A collector lens sits loose on a shelf in the top of a microscope's lamp housing, and we need the piece that keeps it there. Heights are from the shelf. The lens is 32 mm across with a 2 mm thick rim; the rim's upper face is flat from 28.4 mm diameter outwards, and inside that the glass domes up to 7 mm. All of the dome must stay open to the light.

The ABS housing has a step at 1.2 mm. Above it the bore widens from 35.0 mm to 35.2 mm at the housing's top edge, 7 mm up. A filter swings about 0.7 mm over that edge, so nothing may project. The lens mustn't rattle, and pupils will poke at it. Lamp power is under half a watt. We need 20,000 a year.

The lens has to be held by its flat rim, outside the 28.4 mm dome. I make a ring with a 29 mm bore, which clears the glass and still covers about 1.5 mm of rim all round. From 1 mm above its underside, the bore opens as a funnel to 33.2 mm, so the ring doesn't shade slanting light.

It is moulded in black ABS, the housing's own material, and glued to the bore. The outside grows from 34.9 to 35.1 mm, following the housing's taper with about 0.1 mm to spare for glue. At 5 mm high it ends flush with the top edge, under the filter.

The underside touches only the lens: it stays 0.8 mm above the housing's step. If it met the step first, the lens could rattle. That gap also gives the mould's pin gate a place, on the underside outside the lens, where its mark touches nothing.

The model, in CadQuery:

```python
"""Lamp bezel. z = 0 is its underside, on the lens's rim, 2 mm above the shelf."""

import cadquery as cq

# (diameter, z) corners of the ring's section
profile = [(29, 0), (34.9, 0), (35.1, 5), (33.2, 5), (29, 1)]

result = (
    cq.Workplane("XZ")
    .polyline([(d / 2, z) for d, z in profile])
    .close()
    .revolve(360, (0, 0, 0), (0, 1, 0))
)
```
